- Closes a junction box that hangs under a shelf, so that no one can touch 200 V terminals.
- The box's frame is 156 mm wide, 76 mm deep and 54 mm high. Its front, back and top are closed; the bottom and both narrow ends are open. It is bare stainless sheet, and earthed.
- An oak board runs past each narrow end, 3 mm away, and reaches 45 mm down from the shelf.
- Datum: the frame's left end and front face. M4 nuts sit in its bottom edge at 50 and 106 mm from the left, and at 11 and 65 mm from the front.
- It must come off downward with a tool, while all cables stay in place.
- Restaurant kitchen: steam and wiping, no jets.
- Nothing hangs on it.
- 200 needed each year.

Three open sides call for one U: a floor with two upturned ends. It carries nothing, so 1 mm stainless 304 is enough, laser-cut with two bends and left bare. Its four screws join the bare metal to the earthed frame, so a loose 200 V wire can't make it live.

Between its ends it measures 158 mm, which leaves 1 mm on each side of the frame. That lets it slide up over the sheet-metal frame despite bending errors. Outside it measures 160 mm, which leaves another 1 mm to the oak board at each end. The ends rise 54 mm from the floor's upper face, less 0.5 mm, so they stop just short of the shelf. The depth is 76 mm, flush with front and back.

Four 4.5 mm holes give the M4 screws a little play to find their nuts. No cable or switch is fixed to the cover, so it comes away whole for wiring.

The 1 mm gaps keep fingers out but not a jet of water; the brief asks for no more.

The model, in build123d:

```python
"""Inlet cover, as it hangs: x runs back from the frame's front face, z up from the shelf's underside.

Seen from the front, the frame's left end is at y = 101 and its right end at y = -55.
"""

from build123d import *

INLET_Y = (-55, 101)
INLET_D = 76
INLET_H = 54
LID_T = 1
LID_SECTION = [(y + side * 1.5 * LID_T, z) for y, side in zip(INLET_Y, (-1, 1)) for z in (-0.5, -INLET_H - LID_T / 2)[::-side]]
LID_SCREWS = [(x, y) for x in (11, INLET_D - 11) for y in (-5, 51)]
DOWN = (Align.CENTER, Align.CENTER, Align.MAX)
M4_HOLE = 4.5


def folded(points, thickness, plane):
    """The section of a bent sheet about its middle line; the inside radius is one thickness."""
    with BuildSketch() as section:
        with BuildLine():
            FilletPolyline(*points, radius=1.5 * thickness)
        trace(line_width=thickness)
    return plane * section.sketch


with BuildPart() as cover:
    extrude(folded(LID_SECTION, LID_T, Plane.YZ), amount=INLET_D, dir=(1, 0, 0))
    with Locations(*[(x, y, -INLET_H) for x, y in LID_SCREWS]):
        Cylinder(M4_HOLE / 2, LID_T, align=DOWN, mode=Mode.SUBTRACT)

result = cover.part
```
